- Carries a small magnet at the end of a servo's output gear, so that a sensor can read the angle.
- Datum: the gear's inner floor, on the axis, z down. A 3.0 mm hole, 3.8 deep, goes up into the gear from there.
- The magnet is 3 mm across and 2.5 high, magnetised across. Its lower face belongs at 11.4 mm.
- On the way down the part passes through a fixed post with a 4.4 mm bore, without touching.
- It must lift out with the gear, and mustn't weaken the magnet's field.
- The magnet is turned to its zero direction and fixed last.
- Load: only its own weight and shocks.
- 5,000 a year.

Nothing loads this part, so the magnet decides the material. A steel cup would short-circuit a magnet that is magnetised across; brass C360 doesn't, and turns easily.

The shank is 4 mm across and clears the post by 0.2 a side. It is 10.9 mm long from its shoulder on the gear's floor. A cup 2 mm deep at its end lets the 2.5 mm magnet stand out by 0.5, which puts its face at 11.4 mm. The cup's bore is 3.05, so the magnet can be turned to its zero before the glue sets; the wall round it is 0.47 mm.

At the other end a stem, 3.02 x 3 mm, is pressed into the gear's 3.0 mm hole. It is shorter than the hole, so the shoulder seats first and sets the height. A 0.3 mm chamfer starts the press.

CAD program (OpenSCAD, mm):

```openscad
// Magnet carrier, drawn z up from the cup's mouth; the gear's inner floor, the brief's datum, lies at z = 10.9.
//
// OUTPUT_Z and CUP_Z are heights in the servo, from its underside.

$fn = 96;

EDGE = 0.1;  // broken edges
LEAD_IN = 0.3;
OUTPUT_Z = 26.8;
OUTPUT_BEARING = [6, 10, 2.5];  // MR106, open: bore, outside, width
RELIEF = 0.3;
STEM_D = 3;
STEM_L = 3;
PRESS = 0.02;
// it touches nothing else, and lifts out with the gear
SHANK_D = 4;
CUP_Z = 18.7;
CUP_BORE = 3.05;
CUP_DEPTH = 2;
CARRIER_SHOULDER = OUTPUT_Z + OUTPUT_BEARING[2] + RELIEF - CUP_Z;
eps = 0.01;

module shank_and_stem() {
    stem_r = (STEM_D + PRESS) / 2;
    top = CARRIER_SHOULDER + STEM_L;
    rotate_extrude()
        polygon([
            [0, 0],
            [SHANK_D / 2, 0],
            [SHANK_D / 2, CARRIER_SHOULDER],
            [stem_r, CARRIER_SHOULDER],
            [stem_r, top - LEAD_IN],
            [stem_r - LEAD_IN, top],
            [0, top]
        ]);
}

module cup() {
    translate([0, 0, -eps])
        cylinder(h = CUP_DEPTH + eps, d = CUP_BORE);
    translate([0, 0, -eps])
        cylinder(h = EDGE + 2 * eps, r1 = CUP_BORE / 2 + EDGE + eps, r2 = CUP_BORE / 2 - eps);
}

module carrier() {
    difference() {
        shank_and_stem();
        cup();
    }
}

carrier();
```
